An 82 mm chromed rod moves at 0.5 m/s in a hydraulic cylinder and must float on oil. Design its bearing, which is also the piston's end stop.

From the cylinder's end face inward, the bore is 121 mm, 118 mm from 31 mm, and 115 mm from 62 mm, each step with a lead-in. Bearing oil at 21 MPa enters 55 mm in; a leakage drain leaves 23 mm in. The piston stops against your part 88 mm in, with up to 240 kN; the rod has a 6 mm fillet there.

Outward, a cap leaves a 132.1 mm bore. A retainer presses on your part 15 mm outside the end face, and that joint must be oil-tight. The part must come out through the cap. O-rings must not cross a port on the way in.

Side load 1 kN steady, 4 kN briefly. 24 a year.

The rod may touch when the oil fails, and the piston lands on the end face, so phosphor bronze is used. It is turned from hollow bar; bore and spigot are ground in one holding.

The bore has 0.08 mm of clearance. Four pockets, 34 × 32 mm, are fed through M6 seats for screwed-in jets. At half the supply pressure each pocket pushes with 11 kN, and the one opposite pushes back as hard, so only their difference carries side load. 4 kN takes 3.7 MPa between them: 12.3 MPa against 8.7, well within the supply's 21. An inner gallery 23 mm in catches the leakage.

The outside steps with the cylinder. Each of its three O-ring grooves has its own diameter, so no ring touches a port. A fourth groove seals the 132 mm collar against the retainer.

The inner edge is chamfered 6 mm for the rod's fillet. The face that remains, 3070 mm², takes 240 kN at 78 MPa. Two M8 holes take a puller.

The part in FreeCAD (millimetres):

```python
"""Bearing bush. Hydrostatic bearing: four jets feed four pockets, and a gallery drains the leakage ahead of the seal. Two tapped holes
take a puller. z = 0 is the cylinder's end face, and z points outward"""

import FreeCAD as App
import Part
from FreeCAD import Vector
from math import cos, radians, sin

DOWN = Vector(0, 0, -1)
EAST, WEST, NORTH, SOUTH = Vector(1, 0, 0), Vector(-1, 0, 0), Vector(0, 1, 0), Vector(0, -1, 0)
PITCH = {5: 0.8, 6: 1, 8: 1.25, 10: 1.5, 12: 1.75, 16: 2, 20: 2.5, 24: 3}
DRILL_POINT = 0.3  # height of a 118 degree point, in diameters
RUN_IN = 1  # the drills start this far ahead of the mouth


def drilled(at, way, d, depth):
    """Tools for a pattern of like holes: their mouths, the way in, the drill and its depth to the shoulder."""
    return [Part.makeCylinder(d / 2, depth + RUN_IN, mouth - way * RUN_IN, way) for mouth in at]


def tapped(at, way, thread, length, through=False):
    """Tools for a pattern of tapped holes; a blind one is drilled deeper than its thread and ends in a drill point."""
    tools = drilled(at, way, thread, length)
    if not through:
        pitch = PITCH[thread]
        d = round(thread - pitch + 0.01, 1)
        depth = round(length + 3 * pitch)
        tools += drilled(at, way, d, depth)
        tools += [Part.makeCone(d / 2, 0, DRILL_POINT * d, mouth + way * depth, way) for mouth in at]
    return tools


def circle(radius, count, z, start=0):
    return [Vector(radius * cos(a), radius * sin(a), z) for a in (radians(start + 360 * k / count) for k in range(count))]


GROUND_FIT = 0.02
BORE = 115
ROD_D = 82
PISTON_FILLET = 6
ROD_PLAY = 0.08
BUSH_SPIGOT, BUSH_COLLAR_D, BUSH_COLLAR_T, PULLER_R, COLLAR_RING_D = 88, 132, 15, 55, 96  # the bush passes through the cap's bore
BUSH_STEPS = ((121, 0), (118, 31), (BORE, 62))
JET_S, DRAIN_S = 55, 23  # depths of the bushes' ring grooves in the cylinder
JET_GROOVE, DRAIN_GROOVE, GALLERY = (8, 3), (10, 2.5), (10, 4.7)  # width, depth
BUSH_RING_S, BUSH_RING_GROOVE = (10, 46, 69), (4.8, 2.8)  # one on each step; the inner two keep the supply pressure to a narrow band
POCKET_D = 50
POCKET_W = 32
POCKET_DEPTH = 3
LEAD_IN = 1
RING_SEAT = 2
(DRAIN_STEP_D, _), (JET_STEP_D, _), _ = BUSH_STEPS
JET_R, DRAIN_R = JET_STEP_D / 2 - JET_GROOVE[1], DRAIN_STEP_D / 2 - DRAIN_GROOVE[1]
BUSH_GROOVES = [(JET_S, JET_GROOVE[0], 2 * JET_R), (DRAIN_S, DRAIN_GROOVE[0], 2 * DRAIN_R),
                *[(s, BUSH_RING_GROOVE[0], d - 2 * BUSH_RING_GROOVE[1]) for s, (d, _) in zip(BUSH_RING_S, BUSH_STEPS)]]  # depth, width, diameter
BUSH_HOLES = tapped(circle(PULLER_R, 2, BUSH_COLLAR_T, 45), DOWN, 8, 10)
for way in (WEST, SOUTH, EAST, NORTH):
    BUSH_HOLES += tapped([way * -JET_R + DOWN * JET_S], way, 6, 14, through=True)
    BUSH_HOLES += drilled([way * -DRAIN_R + DOWN * DRAIN_S], way, 5, 15)


def ring_groove(z, width, inner_d, outer_d):
    """The ring that cuts a groove round the z axis."""
    base = Vector(0, 0, z - width / 2)
    return Part.makeCylinder(outer_d / 2, width, base).cut(Part.makeCylinder(inner_d / 2, width, base))


def spigot_lands():
    """Of a bush: diameter, and from what depth to what depth. Each land ends 1 short of the cylinder's next step."""
    ends = [0, *[s - 1 for _, s in BUSH_STEPS[1:]], BUSH_SPIGOT]
    return [(d - GROUND_FIT, start, end) for (d, _), start, end in zip(BUSH_STEPS, ends, ends[1:])]


inner = (ROD_D + ROD_PLAY) / 2
spigot = [(d / 2, -s) for d, start, end in reversed(spigot_lands()) for s in (end, start)]
spigot_r = spigot[0][0]
collar_r = BUSH_COLLAR_D / 2
profile = [
    (inner + PISTON_FILLET, -BUSH_SPIGOT),
    (spigot_r - LEAD_IN, -BUSH_SPIGOT),
    (spigot_r, -BUSH_SPIGOT + LEAD_IN),
    *spigot[1:],
    (collar_r, 0),
    (collar_r, BUSH_COLLAR_T - LEAD_IN),
    (collar_r - LEAD_IN, BUSH_COLLAR_T),
    (inner, BUSH_COLLAR_T),
    (inner, -BUSH_SPIGOT + PISTON_FILLET),
]
points = [Vector(x, 0, z) for x, z in profile]
bush = Part.Face(Part.makePolygon(points + points[:1])).revolve(Vector(0, 0, 0), Vector(0, 0, 1), 360)

for s, width, d in BUSH_GROOVES:
    bush = bush.cut(ring_groove(-s, width, d, DRAIN_STEP_D + 2))
bush = bush.cut(ring_groove(-DRAIN_S, GALLERY[0], ROD_D - 2, 2 * (inner + GALLERY[1])))
bush = bush.cut(ring_groove(BUSH_COLLAR_T, 2 * RING_SEAT, ROD_D - 2, COLLAR_RING_D))

pocket_r = inner + POCKET_DEPTH - POCKET_D / 2
pocket = Part.makeCylinder(POCKET_D / 2, POCKET_W, Vector(-pocket_r, 0, -JET_S - POCKET_W / 2))
for angle in (0, 90, 180, 270):
    bush = bush.cut(pocket.rotated(Vector(0, 0, 0), Vector(0, 0, 1), angle))

for hole in BUSH_HOLES:
    bush = bush.cut(hole)

result = bush
Part.show(result)
```
